A small drone holds its height by air pressure. Its sensor sits on a circuit board inside the body, where gusts from the rotors and stray light disturb the reading. This piece shields it.

- The board's face and a flat land on the cover above it are 6.0 mm apart, and the sensor stands on the board within that gap.
- The land is 6.4 mm square and centred over the sensor.
- Slow pressure changes must still reach the sensor.
- The cover is lifted off for repair, and the shield should come away with it without pulling on the sensor.
- It must not load the board noticeably.
- 200,000 a year.

Open-celled foam does both jobs: it slows gusts and blocks light, yet lets the static pressure through. It is soft enough to lie on a sensor without loading the board.

The pad is 6 x 6 mm, which leaves 0.2 mm all round on the land for placing it by hand. It is 6 mm thick, the full gap, so the sensor's own height presses into it and seals round the edges.

Only the face toward the cover has adhesive. The other face is bare, so its cells stay open over the sensor and the pad lifts off with the cover. It is die cut from strip, and the corners have a 1 mm radius.

The part in build123d (millimetres):

```python
"""Barometer foam."""

import math
from build123d import *

ADD = Mode.ADD
FOAM_PAD = (6, 6, 6)
PAD_R = 1.0


def cos(angle):
    return math.cos(math.radians(angle))


def tan(angle):
    return math.tan(math.radians(angle))


def outline(corners, inset=0.0, plane=Plane.XY):
    """A face through corners (x, y, radius), its edges moved inward by inset: one figure, or one for the edge after each corner."""
    n = len(corners)
    points, radii = [Vector(c[0], c[1]) for c in corners], [c[2] if len(c) > 2 else 0 for c in corners]
    insets = inset if isinstance(inset, list) else [inset] * n
    hand = math.copysign(1, sum(points[k - 1].cross(points[k]).Z for k in range(n)))
    ways = [(points[(k + 1) % n] - points[k]).normalized() for k in range(n)]
    inward = [Vector(-w.Y, w.X) * hand for w in ways]
    arcs = []
    for k in range(n):
        a, b, turn = ways[k - 1], ways[k], ways[k - 1].cross(ways[k]).Z * hand
        corner = points[k] + (b * insets[k - 1] - a * insets[k]) / turn
        radius = radii[k] and max(radii[k] - math.copysign(1, turn) * min(insets[k - 1], insets[k]), 0.15)
        half = a.get_angle(b) / 2
        arcs.append((corner - a * radius * tan(half), corner + (b - a).normalized() * radius * (1 / cos(half) - 1), corner + b * radius * tan(half), radius))
    edges = []
    for k, (start, middle, end, radius) in enumerate(arcs):
        edges += [Edge.make_three_point_arc(start, middle, end)] if radius else []
        edges.append(Edge.make_line(end, arcs[(k + 1) % n][0]))
    return plane * Face(Wire(edges))


def rectangle(x0, x1, y0, y1, radius=0):
    return [(x0, y0, radius), (x1, y0, radius), (x1, y1, radius), (x0, y1, radius)]


def block(corners, z0, z1, mode=ADD, inset=0.0):
    return extrude(outline(corners, inset, Plane.XY.offset(z0)), z1 - z0, dir=(0, 0, 1), mode=mode)


def pad(length, width, thickness):
    with BuildPart() as foam:
        block(rectangle(-length / 2, length / 2, -width / 2, width / 2, PAD_R), 0, thickness)
    return foam.part


result = pad(*FOAM_PAD)
```
